- Stiffener for the back plate of a band saw's frame. Two lie behind each band wheel, level, 165 mm above and below its axis.
- Depths count from the plate's front face, lengths from the housing's inner wall.
- Back plate: S235, 15 mm thick and 773 mm high; its outer edge lies at length 578 or more.
- Inner wall: upright plate at length 0, which the rib meets.
- Wheel: axis at length 301 to 307; the rim's rear edge turns at depth 77. The band's teeth overhang that edge, and run at depth 69.5.
- Load: the band pulls each wheel inward with up to 28.4 kN at depth 90. About the plate's middle this is 28.4 kN x 97.5 mm = 2.77 kN m for each pair.
- Each upper rib also carries a 10 mm thick post for a 500 N gas spring, at length 138 to 149.
- Coolant and chips. 1200 a year, four in each saw.

Band pull acts in front of the plate, so it tries to bend the plate and tip the wheel, which would upset the band's tracking. A bar on edge resists this with the least steel.

Each rib is flat bar of S235, 560 x 60 x 20 mm, sawn to length and welded to plate and inner wall; there is nothing else to machine. Two ribs have a second moment of 720,000 mm⁴ about their own middle, 3.3 times that of the plate alone. If they carried the whole 2.77 kN m by themselves, they would see 2,770,000 / 24,000 mm³ = 115 N/mm², half of what S235 bears.

The 60 mm depth leaves 9.5 mm to the band's teeth, which pass over the ribs, and 17 mm to the turning rim. The length runs from the wall past the wheel's axis and ends 18 mm or more inside the plate's edge. The gas spring's post stands on the flat upper side.

CAD program (build123d, mm):

```python
"""Wheel rib. Takes the moment of the band's pull, behind a wheel."""

from build123d import *

def about(size, middle=0):
    """The two ends of a size that is centred on middle."""
    return middle - size / 2, middle + size / 2


WHEEL_RIB_L, WHEEL_RIB_H, WHEEL_RIB_T = 560, 60, 20


def block(x, y, z, mode=Mode.ADD):
    with Locations((min(x), min(y), min(z))):
        Box(*(abs(b - a) for a, b in (x, y, z)), align=Align.MIN, mode=mode)


with BuildPart() as p:
    block((0, WHEEL_RIB_L), (0, WHEEL_RIB_H), about(WHEEL_RIB_T))

result = p.part
```
